Bridge beam and housing of a gantry's cross axis; 200 yearly. Datum: mid-length (plus is left, seen from the front), centreline, back face ("out" is forward), in mm.

- Legs: ends 660 apart; M5 40 up and down, 6 and 39 out; 4 mm pins 32 up and down, 37.5 out.
- Two rails 12 x 595, 28.5 up and down, seats 41 out, M3 every 25. End blocks: M4 on the same lines, 12 from each end.
- Magnet plates, two 300 x 36, 6 out; M3 120 apart, 29 across.
- Cable chain 8 x 15: runs 30 up and 33 down, 18 out; screws 26 down at 218 and 227.
- Rear sockets M16 x 1.5: 33 down at 254, 279, 304; central at 311.
- Limit boards: M2.5, 21 up, 8 either side of -217.5 and 269.5.
- Earth: M4, 8 up at 325.
- Load: 2.0 kN per 45 mm guide block, in or out.

Rails, magnets and cables all run lengthwise, so one extruded section in 6063-T6 can hold them. It is sawn to 660 mm; milling then finishes the seats, and jigs place the end holes.

The section is a channel 92 mm high and 51 mm deep, open to the front. The 6 mm floor takes the magnet plates. Rail ledges are 7 mm thick, with 2.3 mm shoulders that align the rails. The lower ledge stands 8.5 mm from wall to rail centre, so 2.0 kN over a 45 mm block makes 2,000 × 8.5 / (45 × 7² / 6) = 46 MPa.

The chain runs in troughs under the ledges, where it needs no extra room beside the motor. T-slots in both outer sides take square nuts for outside cables; 5.5 and 7.5 mm of wall remain behind them. The 5.5 mm wall, below, is the most heavily stressed: its middle is 11.25 mm from the rail centre, so the same block makes 2,000 × 11.25 / (45 × 5.5² / 6) + 2,000 / (45 × 5.5) = 107 MPa. 6063-T6 yields at about 170 MPa, so it holds.

An open channel is weak in twist. A closed cell of 12 x 8.5 mm behind the lower trough helps a little; the twist still has to be tested.

The part in CadQuery (millimetres):

```python
"""Y beam, from the brief's datum: x runs along it, to the left as seen from the front; y points down and z out."""

import cadquery as cq

PITCH = {5: 0.8, 16: 1.5}
TAP_DRILL = {5: 4.2, 16: 14.5}
CLEARANCE = {3: 3.4}
COUNTERBORE = {3: 6}
TIGHT = 3.98
SIDES = (-1, 1)


def row(pitch, count):
    return [(k - (count - 1) / 2) * pitch for k in range(count)]


def grid(xs, ys):
    return [(x, y) for y in ys for x in xs]


def pairs(*points):
    return [(side * x, y) for x, y in points for side in SIDES]


def oblong(x0, x1, y0, y1, r=0):
    return [(x0, y0, r), (x1, y0, r), (x1, y1, r), (x0, y1, r)]


DIE_R = 0.5  # corners of the extrusions
SLOT_MOUTH, SLOT_LIP, SLOT_WIDTH = 3.4, 1.2, 6  # side slot for DIN 562 M3 square nuts
SOCKET_THREAD = 16
RAIL_W, RAIL_PITCH = 12, 25


def side_slot(face, height, depth):
    mouth, wide, lip, floor = SLOT_MOUTH / 2, SLOT_WIDTH / 2, face - SLOT_LIP, face - depth
    lower = [(face, -mouth), (lip, -mouth), (lip, -wide), (floor, -wide)]
    return [(x, height + y, DIE_R) for x, y in lower + [(x, -y) for x, y in reversed(lower)]]


FLOOR, LEDGE_T = 6, 7
TRACK_LENGTH, TRACK_MARGIN, TRACK_SCREW_PITCH = 300, 7, 120
TO_LIMIT = 1.5  # past the ends of the travel
CHAIN_HEIGHT, CHAIN_BOTTOM, CHAIN_LUG, CHAIN_HOLES = 8, 18, 6, (6, 15)  # energy chain
TROUGH = CHAIN_BOTTOM - 0.5  # the chain runs between these shelves and the rail ledges
FLAG_FRONT, FLAG_REAR = -1, 53
BOARD_FORKS, BOARD_HOLES = row(40, 2), grid(row(16, 2), [2.75])  # limit board
LUG_INSET = 5  # earth terminal

LENGTH, HALF, WALL_TOP = 660, 46, 51
FIRST, LAST = -235, 235  # travel
RAIL_Y, SEAT, RAIL_SCREWS = 28.5, 41, 24
MOTOR_W, PLATES = 36, 2
LANE, GUTTER, WALL, SHELF = 23.75, 30.5, 37, 20
EARTH_Y = -8
MOVING_RUN, FIXED_RUN, ANCHOR = -30, 33, 212
LEDGE, SHOULDER, UNDER = RAIL_Y - RAIL_W / 2, RAIL_Y + RAIL_W / 2, SEAT - LEDGE_T

Y_PORTS, Y_DOWELS = pairs((40, 6), (40, 39)), pairs((32, 37.5))
Y_SHOULDER_TOP = SEAT + 2.3
Y_WALL = [
    (HALF, 0, DIE_R), (HALF, 7.3, DIE_R), (HALF - 1.5, 7.3, DIE_R), (HALF - 1.5, 9.7, DIE_R), (HALF, 9.7, DIE_R),
    *side_slot(HALF, 26.5, 3.5),
    (HALF, WALL_TOP - 2, 1), (HALF - 2, WALL_TOP, DIE_R), (HALF - 3, WALL_TOP, DIE_R), (HALF - 3, Y_SHOULDER_TOP, DIE_R),
    (SHOULDER, Y_SHOULDER_TOP, 0), (SHOULDER, SEAT, 0), (LEDGE, SEAT, 0), (LEDGE, UNDER, 0),
]
Y_TOP_WALL = MOVING_RUN - CHAIN_HEIGHT / 2 - 1  # the chain lies on the lower wall and runs close under this one
Y_SECTION = [
    *Y_WALL,
    (WALL, UNDER, DIE_R), (WALL, TROUGH, DIE_R), (SHELF, TROUGH, 1), (SHELF, FLOOR, DIE_R),
    (-GUTTER, FLOOR, 1), (-GUTTER, TROUGH, 1), (Y_TOP_WALL, TROUGH, 1), (Y_TOP_WALL, UNDER, 1),
    *[(-x, y, r) for x, y, r in reversed(Y_WALL)],
]
Y_CELL = oblong(SHELF + 3, WALL - 2, FLOOR, TROUGH - 3, 1)  # closed, against twist
Y_BLOCK_SCREW = 12  # from the beam's end
Y_SOCKETS = [(254, FIXED_RUN), (279, FIXED_RUN), (304, FIXED_RUN)]  # in the beam's back, in line with the chain
Y_LIMIT_SOCKET = (311, 0)

RAIL_HOLES = grid(row(RAIL_PITCH, RAIL_SCREWS), row(2 * RAIL_Y, 2))
END_BLOCK_HOLES = grid(row(LENGTH - 2 * Y_BLOCK_SCREW, 2), row(2 * RAIL_Y, 2))
PLATE_HOLES = grid(row(TRACK_SCREW_PITCH, 3), row(MOTOR_W - TRACK_MARGIN, 2))
TRACK_HOLES = [(x + dx, y) for x in row(TRACK_LENGTH, PLATES) for dx, y in PLATE_HOLES]
SWITCHES = (FIRST - TO_LIMIT + FLAG_FRONT - BOARD_FORKS[0], LAST + TO_LIMIT + FLAG_REAR - BOARD_FORKS[1])
LIMIT_HOLES = [(x + dx, y - LANE) for x in SWITCHES for dx, y in BOARD_HOLES]
EARTH = (LENGTH / 2 - LUG_INSET, EARTH_Y)
ANCHOR_HOLES = [(ANCHOR + x, FIXED_RUN - (CHAIN_HEIGHT + CHAIN_LUG) / 2) for x in CHAIN_HOLES]


def shape(corners):
    """A sketch from corners (x, y, radius)."""
    wire = cq.Wire.makePolygon([(x, y, 0) for x, y, _ in corners], close=True)
    for radius in sorted({r for _, _, r in corners if r}):
        places = [cq.Vector(x, y, 0) for x, y, r in corners if r == radius]
        vertices = wire.Vertices()
        wire = wire.fillet2D(radius, [min(vertices, key=lambda v: (v.Center() - p).Length) for p in places])
    return cq.Sketch().face(wire)


def length_of(section):
    return cq.Workplane("YZ", origin=(-LENGTH / 2, 0, 0)).placeSketch(shape(section)).extrude(LENGTH)


def bores(plane, points, d, depth):
    return plane.pushPoints(points).circle(d / 2).extrude(depth)


beam = length_of(Y_SECTION).cut(length_of(Y_CELL))

# rails and end blocks
seat = cq.Workplane("XY", origin=(0, 0, SEAT))
beam = beam.cut(bores(seat, RAIL_HOLES, 3, -LEDGE_T))
beam = beam.cut(bores(seat, END_BLOCK_HOLES, 4, -LEDGE_T))

# magnet track, limit boards and earth
back = cq.Workplane("XY")
beam = beam.cut(bores(back, TRACK_HOLES, 3, FLOOR))
beam = beam.cut(bores(back, LIMIT_HOLES, 2.5, FLOOR))
beam = beam.cut(bores(back, [EARTH], 4, FLOOR))

# chain
beam = beam.cut(bores(back, ANCHOR_HOLES, CLEARANCE[3], TROUGH))
beam = beam.cut(bores(back, ANCHOR_HOLES, COUNTERBORE[3], 3.3))

# threads and dowel holes in both ends, each with its pilot
for side in SIDES:
    end = cq.Workplane("YZ", origin=(side * LENGTH / 2, 0, 0))
    beam = beam.cut(bores(end, Y_PORTS, 5, -side * 12))
    beam = beam.cut(bores(end, Y_PORTS, TAP_DRILL[5], -side * (12 + 3 * PITCH[5])))
    beam = beam.cut(bores(end, Y_DOWELS, TIGHT, -side * 6))
    beam = beam.cut(bores(end, Y_DOWELS, round(TIGHT - 0.2, 1), -side * 6.5))

# sockets
beam = beam.cut(bores(back, Y_SOCKETS, SOCKET_THREAD, 14))
beam = beam.cut(bores(back, Y_SOCKETS, TAP_DRILL[SOCKET_THREAD], 14 + 3 * PITCH[SOCKET_THREAD]))
beam = beam.cut(bores(back, [Y_LIMIT_SOCKET], SOCKET_THREAD, FLOOR))

result = beam
```
